- Joins a robot's right shin to its knee servo; the shin folds back 120 degrees.
- Datum: the knee axis and the leg's middle plane.
- Shin: flat tops 32 mm below the axis. M2.5 threads lie 10 mm behind and 54 ahead, at 9 inboard and 6 outboard.
- Outboard: a flanged bearing, 3 × 10 × 4 mm, from 27.5 to 31.5, flange outermost.
- Inboard: the output disc's near face is at 31.5, with an 11 mm hub. On a circle of 17 it has four holes for M2.5 and, above and below the axis, two for 2 mm pins.
- The servo's near corner sweeps 26.5 mm round the axis.
- On the thigh, two screw heads end 17 mm behind the axis, 30 above it.
- Load: 3.2 N m at stall.
- Ten a year.

One 2 mm sheet of 5052 makes a U round the servo, and its web runs forward as a lid on the shin. Between the screw rows, 64 mm apart, the stall torque is a couple of 3.2 / 0.064 = 50 N.

The inboard arm can only be bent along the rear part of the lid. Where the bend ends, the sheet needs relief. I make it 6 mm wide with a round end, as the torque passes here: 50 × 37 / (46 × 2² / 6) = 60 MPa on average, and more at the round end, which is to be tested.

The web's inner face is 30 mm from the axis, 3.5 clear of the servo's corner. Its rear edge stops 13 mm behind the axis. At 120 degrees of fold it is still nearly 3 mm off the thigh's screw heads; an edge 18 mm back would touch them. The outboard arm has a reamed bearing seat, the inboard one four threads and two pin holes that take the torque.

The model, in CadQuery:

```python
"""Right knee yoke. Its web runs forward as the shin's lid.

The origin is on the knee axis, 23.5 mm outboard of the leg's middle plane; x is up, y forward and z inboard.
"""

from math import acos, atan2, cos, hypot, sin
import cadquery as cq

SHEET, HEAVY = 1.5, 2  # frames; yokes and soles. Bends have one thickness as inside radius
PLATE = 3  # levers, cheeks and cranks
M25 = 2.5
FREE = {M25: 2.9}  # clearance holes
CORNER = 2
IDLER_STANDOFF = 4
BEARING_D = 10
BEARING_W = 4
FLANGE_W = 1
N7 = 0.01  # a reamed or bored seat is so much under its bearing
BEARING_SEAT = BEARING_D - N7
PIN_D = 2
CASE_L = 56
CASE_NEAR = -14
CASE_FAR = CASE_NEAR + CASE_L
BLOCK_W = 28
BLOCK_T = 6
BLOCK_X = (CASE_NEAR - 4, CASE_FAR + 4)
NEAR, FAR = BLOCK_X[0] - BLOCK_T / 2, BLOCK_X[1] + BLOCK_T / 2  # the blocks' outer faces
FRONT = FAR + SHEET
HALF = BLOCK_W / 2
LID_Z = (14.5, 29.5)
YOKE_W, YOKE_INSIDE = 28, 58
IDLER_OUT = -IDLER_STANDOFF - BEARING_W + FLANGE_W  # the outer faces of a yoke's arms
HORN_OUT = IDLER_OUT + YOKE_INSIDE + 2 * HEAVY
YOKE_MID = (IDLER_OUT + HORN_OUT) / 2
KNEE_REACH = 32
PILOT_HOLE = 11.2
HORN_CIRCLE = 17
HORN_PINS = [(HORN_CIRCLE / 2, 0), (-HORN_CIRCLE / 2, 0)]  # in the legs two spring pins carry the torque from each horn to its yoke or crank
KNEE_BACK = 8
PIVOT_L = 5.5
PIVOT_FACE = HALF + PLATE + PIVOT_L
LEG_HALF = PIVOT_FACE + FLANGE_W  # to the inside of a side plate, which its bearing's flange backs
KNEE_RELIEF = 6  # the round-ended bend relief between a knee yoke's arm and its lid, where the knee's torque passes


def tangent(point, centre, r, side):
    """Where a line from the point touches a circle."""
    du, dv = point[0] - centre[0], point[1] - centre[1]
    a = atan2(dv, du) + side * acos(r / hypot(du, dv))
    return centre[0] + r * cos(a), centre[1] + r * sin(a)


KNEE_HOLES = [(x + KNEE_BACK, 2 * LEG_HALF - YOKE_MID - z) for x in BLOCK_X for z in LID_Z]

# The U round the servo; one arm takes the bearing, the other the horn
end, root, back = YOKE_W / 2, -KNEE_REACH + 2 * HEAVY + 1, NEAR + KNEE_BACK
outside = (
    cq.Workplane("XY", origin=(-KNEE_REACH, 0, IDLER_OUT))
    .box(KNEE_REACH + end, YOKE_W, HORN_OUT - IDLER_OUT, centered=(False, True, False))
    .edges("|Y and <X")
    .fillet(2 * HEAVY)
)
inside = (
    cq.Workplane("XY", origin=(HEAVY - KNEE_REACH, 0, IDLER_OUT + HEAVY))
    .box(KNEE_REACH + end, 2 * YOKE_W, YOKE_INSIDE, centered=(False, True, False))
    .edges("|Y and <X")
    .fillet(HEAVY)
)
shape = (
    cq.Workplane("XY", origin=(0, 0, IDLER_OUT))
    .moveTo(-KNEE_REACH, back)
    .lineTo(root, back)
    .lineTo(*tangent((root, back), (0, 0), end, 1))
    .threePointArc((end, 0), (0, end))
    .lineTo(-KNEE_REACH, end)
    .close()
    .extrude(HORN_OUT - IDLER_OUT)
)
yoke = outside.cut(inside).intersect(shape)

# The bearing's seat and the horn's holes
idler = cq.Workplane("XY", origin=(0, 0, IDLER_OUT))
horn = cq.Workplane("XY", origin=(0, 0, HORN_OUT))
yoke = (
    yoke.cut(idler.circle(BEARING_SEAT / 2).extrude(HEAVY))
    .cut(horn.circle(PILOT_HOLE / 2).extrude(-HEAVY))
    .cut(horn.polarArray(HORN_CIRCLE / 2, 45, 360, 4).circle(M25 / 2).extrude(-HEAVY))
    .cut(horn.pushPoints(HORN_PINS).circle(PIN_D / 2).extrude(-HEAVY))
)

# The lid, on the inner face of the yoke's web, with its origin between the arms
wide, flat, relief, front = YOKE_INSIDE / 2 + HEAVY, YOKE_INSIDE / 2 - HEAVY - 1, HALF + KNEE_RELIEF, FRONT + KNEE_BACK
web = cq.Workplane("YZ", origin=(HEAVY - KNEE_REACH, 0, YOKE_MID))
lid = (
    web.moveTo(HALF, -flat)
    .threePointArc((HALF + KNEE_RELIEF / 2, KNEE_RELIEF / 2 - flat), (relief, -flat))
    .lineTo(relief, -wide)
    .lineTo(front, -wide)
    .lineTo(front, wide)
    .lineTo(relief, wide)
    .lineTo(relief, flat)
    .threePointArc((HALF + KNEE_RELIEF / 2, flat - KNEE_RELIEF / 2), (HALF, flat))
    .close()
    .extrude(-HEAVY)
    .edges("|X and >Y")
    .fillet(CORNER)
)

result = yoke.union(lid).cut(web.pushPoints(KNEE_HOLES).circle(FREE[M25] / 2).extrude(-HEAVY))
```
